The ankle of a small walking toy turns on one cross pin. It is pressed into the plastic foot first; the two halves of the shin then close over its ends.

Positions are sideways from the foot's middle. The foot has solid cheeks from 7.4 to 10.6 on both sides and is hollow between them. The pin enters from the plus side. The shin's bosses start at 10.8 on each side, are 4.6 mm across and closed at 14.4. Only the plain running ends may stand out of the foot. The holes will suit your diameter: 0.02 under it in the foot, 0.1 over it in the shin.

The shin rocks 7.4 degrees each way, 100 times a minute. If a child leans on the toy, each end of the pin can take 56 N. The pin must stop at the right depth without a gauge. Annual quantity: 400,000.

Bending under the collar sets the diameter. The shin bears on the pin between 10.8 and its end, on average 2.5 mm out from where the plus-side cheek grips it, at 10.0. That makes 56 x 2.5 = 140 N mm. A 2 mm pin sees 178 MPa, which soft steel carries. At 1.5 mm it would be about 420 MPa, too much for C10C.

The pin is 28.4 mm long, so each end stands 3.6 out of the foot and stays 0.2 short of the shin's closed floor. A collar, 3.2 across and 0.6 thick, lies from 10.0 to 10.6. It lands in a recess in the plus-side cheek, which sets the depth and leaves the face flush.

A knurl lies just under the collar, from 7.4 to 10.0, and bites only into that cheek. The running ends stay smooth. Both ends have 0.3 chamfers to find their holes. Cold heading forms the collar from wire without chips, and nickel plating keeps rust away.

CAD program (CadQuery, mm):

```python
"""Ankle pin. Its knurl stands 0.15 over the wire and is drawn plain."""

import cadquery as cq

GAP = 0.2
LEAD_IN = 0.3
PIN_D = 2
ANKLE_BOSS = 10.8
ANKLE_PIN_HALF = 14.2
ANKLE_PAD = ANKLE_BOSS - GAP
COLLAR_T, COLLAR_LAP = 0.6, 0.6
PIN_COLLAR_X = ANKLE_PAD - COLLAR_T

pin = (
    cq.Workplane("YZ")
    .circle(PIN_D / 2)
    .extrude(ANKLE_PIN_HALF, both=True)
    .faces("<X or >X")
    .chamfer(LEAD_IN)
)
collar = (
    cq.Workplane("YZ")
    .workplane(offset=PIN_COLLAR_X)
    .circle(PIN_D / 2 + COLLAR_LAP)
    .extrude(COLLAR_T)
)

result = pin.union(collar)
```
